Please design the fixed foot of a floor-mounted robot arm, 1,500 a year. Datum: floor level on the arm's turning axis, z up, x to the rear.

- **Above:** a reducer's output, Ø176, stands on a face at z = 203, held from below by nine M10 screws on Ø140, the first on the x axis to the rear. A Ø50 cable tube passes down the axis. Its flange seats at z = 183, with four M5 on Ø64. An 8 mm dowel stands 8 mm down out of the reducer's output at x = 65.8, y = −23.9, and an 86 × 2 O-ring under the output keeps the grease in. The base's earth lead has an M5 screw of its own, from below at z = 183, x = 50, y = 0.
- **Rear:** a 204 × 166 connector plate on a vertical face at x = 286, centred at z = 105, with M5 at y = ±93 and 74 above and below centre.
- **Stop block:** its foot, 38.1 × 87.9 (long in y), sits at z = 191, centred on x = 167. Two M10 at x = 172, y = ±34. It is pushed sideways with 8 kN.
- **Zero key:** the turret's rim turns at z = 208. At the arm's zero an upright 6 mm key at the front lies in a slot in that rim and in one in the base, both open to the front with their floor at x = −146.

The arm tilts the base with at most 1,764 N m and twists it with 1,225 N m. M12 floor anchors. Spent grease must drain from under the reducer. Stay within 600 × 450 in plan. Dry, dusty hall.

The base never moves, so weight low down does no harm. Cast iron, sand cast, makes the cone, foot and connector box in one piece.

The cone narrows from about Ø323 to Ø284 with 11 mm walls. Under the reducer it closes with a 20 mm web, which the nine M10 screws clamp. The foot is 400 mm square with cut corners and 20 mm thick. It is relieved by 5 mm between four corner pads, so only the pads touch the floor.

Eight Ø14 holes take the anchors. If just the two outermost hold, each sees 1,764 / 0.348 / 2 = 2.5 kN. Four Ø8 dowel holes fix the position.

The stop block sits between two cast cheeks with 0.15 mm of play, so its 8 kN push goes into iron, and the screws only keep it from tipping. A rib under the web carries the grease drain to a plug in the neck. The underside is open for assembly, with six M4 threads for a closing plate.

CAD program (build123d, mm):

```python
"""Base."""

import math
from functools import cache
from typing import NamedTuple
from build123d import *

UP = (0, 0, 1)
DOWN = (0, 0, -1)
REAR = (1, 0, 0)
FAR = (0, 1, 0)


def facing(origin, normal):
    return Plane(origin, x_dir=FAR if normal[0] else REAR, z_dir=normal)


def polar(radius, angle):
    return radius * math.cos(math.radians(angle)), radius * math.sin(math.radians(angle))


def ring(pcd, count, start=0):
    return [polar(pcd / 2, start + 360 * k / count) for k in range(count)]


def grid(dx, dy, x=0, y=0):
    return [(x + u * dx / 2, y + v * dy / 2) for u, v in ((1, -1), (1, 1), (-1, 1), (-1, -1))]


class Seat(NamedTuple):
    """A round cut, depth below its plane and over above it. Inside the diameter cored there is no metal."""
    name: str
    plane: Plane
    d: float
    depth: float
    cored: float = 0
    lead: float = 0
    over: float = 0


class Flat(NamedTuple):
    """A milled face on its plane: a rectangle with round corners, cleared up to over."""
    name: str
    plane: Plane
    centre: tuple
    size: tuple
    corner: float
    over: float


class Holes(NamedTuple):
    """Holes below a plane. With a pitch they are tapped, and depth is that of the thread."""
    name: str
    plane: Plane
    points: list
    d: float
    depth: float
    pitch: float = 0
    reamed: bool = False


class Cycloid(NamedTuple):
    rating: str
    length: float
    output: float
    body: float
    flange: float
    flange_at: tuple  # its two faces, behind the output face
    case_screws: tuple  # circle, count, thread
    output_screws: tuple
    bore: float
    grams: tuple  # case, carrier, input


STOCK = 2
LEAD = 0.6
FIT = 0.03
PITCH = {3: 0.5, 4: 0.7, 5: 0.8, 6: 1, 8: 1.25, 10: 1.5, 12: 1.75, 14: 2}
CLEAR = {3: 3.4, 4: 4.5, 5: 5.5, 6: 6.6, 8: 9, 10: 11, 14: 15.5}
ZERO_SLOT, ZERO_SLOT_L = 6, 6  # at an axis's zero a straight 6 mm key (DIN 6885) lies in both slots, on one floor
LINK_PIN = (8, 16)
J1_GEAR = Cycloid("hollow 50C, 32.54 to 1, 490 N m, main bearings 1764 N m", 68, 176, 192, 222, (23, 47), (208, 8, 8), (140, 9, 10), 68, (4000, 10600, 850))
REGISTER = 4
SQUEEZED = 0.78  # height of an O-ring in a face, as a share of its cord
J1_CARRIER_RING = (86, 2)
FOOT_HALF, FOOT_CUT, FOOT_PAD, FOOT_WAIST, FOOT_T, FOOT_RELIEF = 200, 149, 110, 171, 20, 5
ANCHOR_OUT, ANCHOR_IN, ANCHOR_D, DOWEL_AT = 174, 135, 14, 152
BASE_R, BASE_NECK_R, BASE_KNEE, BASE_H, BASE_WALL = 162, 142, 151, 207, 11
BASE_CEILING = 183
BOX_END, BOX_HALF, BOX_TOP = 286, 107, 190  # its floor lies level with the foot's top
BOX_MID = (FOOT_T + BOX_TOP) / 2
ZERO_LUG_R, ZERO_LUG_W, J1_ZERO = 152, 26, (146, 180)  # radius of the slots' floor, angle
STOP_X = 167
STOP_L = 38.1
STOP_FOOT = 88
STOP_SCREWS = [(5, -34), (5, 34)]
STOP_SUNK = 4
STOP_CHEEK = 9
TUBE_D = 50
TUBE_SCREWS = ring(64, 4, 45)
J1_OUT = facing((0, 0, BASE_H - REGISTER), DOWN)
CEILING = facing((0, 0, BASE_CEILING), DOWN)
DRAIN_ANGLE, DRAIN_Z, DRAIN_RIB, DRAIN_RIB_L = 100, 194.5, 24, 64  # J1's grease outlet runs in a rib under the reducer, between two of its screws
J1_DRAIN = (10, 33)
BASE_PLUG = Plane((*polar(BASE_NECK_R - 0.5, DRAIN_ANGLE), DRAIN_Z), x_dir=UP, z_dir=(*polar(1, DRAIN_ANGLE), 0))
BOX_FACE = facing((BOX_END, 0, BOX_MID), REAR)
STOP_SEAT = facing((STOP_X, 0, BOX_TOP + 1), UP)
PANEL_SCREWS = grid(186, 148)
BASE_EARTH_AT = (50, 0)
FLOOR_SEAT = facing((0, 0, 8), DOWN)
FLOOR_PLATE_D = 325
FLOOR_SCREWS = ring(313, 6, 30)
PLUG_THREAD = 12
PLUG_L = 7
PLUG_SUNK = 2
FINE = 1.5
GREASE_WAY = 7


def tangents(circles, inset=0):
    """Start, middle and end of each arc of a band laid anticlockwise round circles (x, y, r); r < 0 is a hollow."""
    normals = []
    for (x, y, r), (u, v, s) in zip(circles, circles[1:] + circles[:1]):
        normals.append(math.degrees(math.atan2(v - y, u - x) - math.acos((r - s) / math.hypot(u - x, v - y))))
    arcs = []
    for k, (x, y, r) in enumerate(circles):
        sweep = (normals[k] - normals[k - 1]) % 360 - (360 if r < 0 else 0)
        arcs.append([Vector(x, y) + Vector(polar(r - inset, normals[k - 1] + sweep * f)) for f in (0, 0.5, 1)])
    return arcs


def outline(circles, inset=0):
    arcs = tangents(circles, inset)
    return Wire([e for a, b in zip(arcs, arcs[1:] + arcs[:1]) for e in (Edge.make_three_point_arc(*a), Edge.make_line(a[2], b[0]))])


def stack(plane, levels):
    """A ruled loft through levels (height, circles, inset)."""
    return Solid.make_loft([plane.offset(h) * outline(circles, inset) for h, circles, inset in levels], ruled=True)


def prism(plane, circles, *levels):
    return stack(plane, [(h, circles, inset) for h, inset in levels])


def corners(w, h, r, x=0, y=0):
    return [(u, v, r) for u, v in grid(w - 2 * r, h - 2 * r, x, y)]


def turned(plane, profile, arc=360):
    """A profile of points (radius, height) or (radius, height, fillet), revolved about the plane's normal."""
    with BuildPart() as body:
        with BuildSketch(Plane.XZ) as section:
            with BuildLine():
                Polyline([p[:2] for p in profile], close=True)
            make_face()
            for r, h, radius in (p for p in profile if len(p) > 2):
                fillet(section.vertices().sort_by_distance((r, h, 0))[0], radius)
        revolve(axis=Axis.Z, revolution_arc=arc)
    return plane.location * body.part.solid()


def flipped(plane):
    return Plane(plane.origin, plane.x_dir, -plane.z_dir)


def tapped(name, plane, points, m, depth):
    return Holes(name, plane, points, m, depth, PITCH[m])


def drill_size(holes):
    """Diameter and full depth of the drill that goes first."""
    if holes.pitch:
        return round(holes.d - holes.pitch + 0.01, 1), holes.depth + 2 * holes.pitch
    return (holes.d - 0.2, holes.depth + 1) if holes.reamed else (holes.d, holes.depth)


def cutters(cut):
    if isinstance(cut, Flat):
        return [prism(cut.plane, corners(*cut.size, cut.corner, *cut.centre), (0, 0), (cut.over, 0))]
    if isinstance(cut, Seat):
        r = cut.d / 2
        mouth = [(r, -cut.lead), (r + cut.lead + 0.2, 0.2), (0, 0.2)] if cut.lead else [(r, cut.over), (0, cut.over)]
        return [turned(cut.plane, [(0, -cut.depth), (r, -cut.depth), *mouth])]
    d, depth = drill_size(cut)
    step = [(d / 2, -cut.depth), (cut.d / 2, -cut.depth)] if d < cut.d else []
    hole = turned(Plane.XY, [(0, -depth - 0.3 * d), (d / 2, -depth), *step, (cut.d / 2, 1), (0, 1)])
    return [cut.plane.location * Pos(x, y) * hole for x, y in cut.points]


def machine(cuts):
    """Cuts the seats, faces and holes out of the part that is being built."""
    for kind in (Flat, Seat, Holes):
        if tools := [tool for cut in cuts if isinstance(cut, kind) for tool in cutters(cut)]:
            add(tools, mode=Mode.SUBTRACT)


def output_screws(gear):
    return ring(*gear.output_screws[:2])


def ring_seat(plane, o_ring, cored=0, on_pilot=False):
    """The recess that squeezes an O-ring against the face on plane. The ring lies against its wall, or on a pilot with room to spread."""
    return Seat("O-ring seat", plane, o_ring[0] + (2.8 if on_pilot else 2) * o_ring[1], round(SQUEEZED * o_ring[1], 2), cored)


def zero_slot(face, floor, angle, reach=24):
    """A slot in the rim of a joint's face, open outward from the radius floor."""
    along = Plane(face.origin, face.from_local_coords(polar(1, angle)) - face.origin, face.z_dir)
    return Flat("zero slot", along.offset(-ZERO_SLOT_L), (floor + reach / 2 - 1.4, 0), (reach + 2.8, ZERO_SLOT), 2.8, ZERO_SLOT_L)


def carrier_pin(gear):
    """Midway between two of the carrier's screws."""
    return polar(gear.output_screws[0] / 2, 180 / gear.output_screws[1])


def pin_slot(face, at, pin, corner, depth=0):
    """It is long toward the axis, so that the register centres the piece and the dowel only clocks it."""
    along, depth = Plane(face.origin, face.from_local_coords(at) - face.origin, face.z_dir), depth or pin[1] / 2 + 0.5
    return Flat("dowel slot", along.offset(-depth), (math.hypot(*at), 0), (pin[0] + 2, pin[0] + FIT), corner, depth)


def carrier_slot(face, gear):
    """For the carrier's dowel, in the face that it bears on."""
    x, y = carrier_pin(gear)
    return pin_slot(face, (x, -y), LINK_PIN, 2.8)


def grease_ports(planes, depths, d=GREASE_WAY):
    return [cut for plane, depth in zip(planes, depths) for cut in (Holes("grease plug", plane, [(0, 0)], PLUG_THREAD, PLUG_SUNK + PLUG_L + 2.5, FINE), Holes("grease way", plane, [(0, 0)], d, depth))[:1 + (depth > 0)]]


def grease_outlet(plug, floor, d, radius):
    """A way from a plug outside toward the axis, and a port from there to the floor that the carrier bears on, inside its O-ring."""
    x, y, z = floor.to_local_coords(plug.origin)
    return [*grease_ports([plug], [math.hypot(x, y) - radius], d), Holes("grease port", floor, [polar(radius, math.degrees(math.atan2(y, x)))], GREASE_WAY, -z)]


FLOOR, FOOT_TOP, BASE_TOP = facing((0, 0, 0), DOWN), facing((0, 0, FOOT_T), UP), facing((0, 0, BASE_H), UP)
ANCHORS = grid(2 * ANCHOR_OUT, 2 * ANCHOR_IN) + grid(2 * ANCHOR_IN, 2 * ANCHOR_OUT)
BASE_CUTS = [
    *[Flat("foot pad", FLOOR, at, (104, 104), 10, STOCK + 1) for at in grid(FOOT_HALF + FOOT_PAD, FOOT_HALF + FOOT_PAD)],
    Seat("floor plate seat", FLOOR_SEAT, FLOOR_PLATE_D + 2, 0, 296, over=11),
    Seat("screw seat", CEILING, 166, 0, TUBE_D - 6, over=STOCK + 1),
    Seat("tube lead-in", CEILING, TUBE_D, 3, TUBE_D - 6, 1),
    Seat("top face", BASE_TOP, 2 * ZERO_LUG_R + 6, 0, J1_GEAR.output - 8, over=STOCK + 1),
    Seat("reducer register", BASE_TOP, J1_GEAR.output, REGISTER, TUBE_D - 6, LEAD),
    ring_seat(flipped(J1_OUT), J1_CARRIER_RING, TUBE_D - 6),
    Seat("tube pilot", flipped(J1_OUT), TUBE_D, 21, TUBE_D - 6),
    Flat("stop seat", STOP_SEAT, (2, 0), (STOP_L + 13, STOP_FOOT + 0.05), 4.2, STOP_SUNK + 2),
    zero_slot(BASE_TOP, *J1_ZERO, 12),
    Flat("panel face", BOX_FACE, (0, 0), (226, 184), 10, 6),
    Holes("anchor holes", FOOT_TOP, ANCHORS, ANCHOR_D, FOOT_T + STOCK + 1),
    Holes("dowel holes", FOOT_TOP, grid(2 * DOWEL_AT, 2 * DOWEL_AT), 8, FOOT_T + 1, reamed=True),
    Holes("carrier screws", flipped(J1_OUT), output_screws(J1_GEAR), CLEAR[10], 21),
    carrier_slot(flipped(J1_OUT), J1_GEAR),
    tapped("tube screws", CEILING, TUBE_SCREWS, 5, 12),
    tapped("earth screw", CEILING, [BASE_EARTH_AT], 5, 11.5),
    *grease_outlet(BASE_PLUG, flipped(J1_OUT), *J1_DRAIN),
    tapped("floor plate screws", FLOOR_SEAT, FLOOR_SCREWS, 4, 10),
    tapped("stop screws", STOP_SEAT, STOP_SCREWS, 10, 24),
    tapped("panel screws", BOX_FACE, PANEL_SCREWS, 5, 12),
]


def make_foot(low, high):
    with BuildPart() as foot:
        with BuildSketch(Plane.XY.offset(high)):
            with BuildLine():
                for angle in range(0, 360, 90):
                    at = lambda x, y: Vector(x, y).rotate(Axis.Z, angle)
                    ThreePointArc(at(FOOT_HALF, -FOOT_PAD), at(FOOT_WAIST, 0), at(FOOT_HALF, FOOT_PAD))
                    Polyline(at(FOOT_HALF, FOOT_PAD), at(FOOT_HALF, FOOT_CUT), at(FOOT_CUT, FOOT_HALF), at(FOOT_PAD, FOOT_HALF))
            make_face()
        extrude(amount=high - low, dir=DOWN, taper=1.5)
    return foot.part


@cache
def base_skin():
    top = BASE_H + STOCK
    with BuildPart() as skin:
        add(turned(Plane.XY, [(0, FOOT_T), (BASE_R + 5, FOOT_T), (BASE_R - 0.5, FOOT_T + 3, 6), (BASE_NECK_R, BASE_KNEE), (BASE_NECK_R - 1.2, top), (0, top)]))
        with BuildPart() as box:
            for z, less in ((FOOT_T, 0), (BOX_TOP, 3.2)):
                with BuildSketch(Plane.XY.offset(z)):
                    Rectangle(BOX_END + 5 - less, 2 * (BOX_HALF - less), align=(Align.MIN, Align.CENTER))
            loft(ruled=True)
            fillet(box.edges().group_by(Axis.Z)[-1].filter_by(Axis.X), 8)
        fillet([e for e in skin.edges(Select.NEW) if e.center().Z > FOOT_T + 0.5], 6)
        with BuildPart():
            add(make_foot(-STOCK, FOOT_T))
            for size in ((2 * FOOT_PAD + 2, 500), (500, 2 * FOOT_PAD + 2)):
                add(prism(Plane.XY, corners(*size, 10), (-STOCK, 0), (FOOT_RELIEF, 4)), mode=Mode.SUBTRACT)
        add(prism(STOP_SEAT, corners(STOP_L, STOP_FOOT + 2 * STOP_CHEEK, 5, 1), (-4, 0), (STOP_SUNK, 0.5)))
        add(prism(Plane.XY, corners(30, ZERO_LUG_W, 3, 15 - ZERO_LUG_R), (BOX_TOP, 0), (top, 0.5)))
    return skin.part


@cache
def base_room():
    r, neck, roof = BASE_R - BASE_WALL, BASE_NECK_R - BASE_WALL, BASE_CEILING - STOCK
    with BuildPart() as room:
        add(turned(Plane.XY, [(0, -30), (r - 2, -30), (r, FOOT_T), (neck, BASE_KNEE), (neck - 1, roof + 6, 12), (86, roof + 6), (80, roof), (TUBE_D / 2 - STOCK, roof), (TUBE_D / 2 - STOCK, BASE_H - STOCK),
                              (J1_GEAR.output / 2 - STOCK, BASE_H - STOCK), (J1_GEAR.output / 2 - 4, BASE_H + 25), (0, BASE_H + 25)]))
        add(prism(BOX_FACE, corners(2 * BOX_HALF - 24, BOX_TOP - FOOT_T - 22, 22), (-200, 0), (12, 0)))
        add(prism(STOP_SEAT, corners(STOP_L + 20, STOP_FOOT + 10, 10, -6), (-20, 4), (-8, 0)), mode=Mode.SUBTRACT)  # boss under the stop
        add(prism(BASE_PLUG, corners(DRAIN_RIB, DRAIN_RIB, 8), (-DRAIN_RIB_L, 0), (0, 0)), mode=Mode.SUBTRACT)
    return room.part


with BuildPart() as base:
    add(base_skin())
    add(base_room(), mode=Mode.SUBTRACT)
    machine(BASE_CUTS)

result = base.part
```
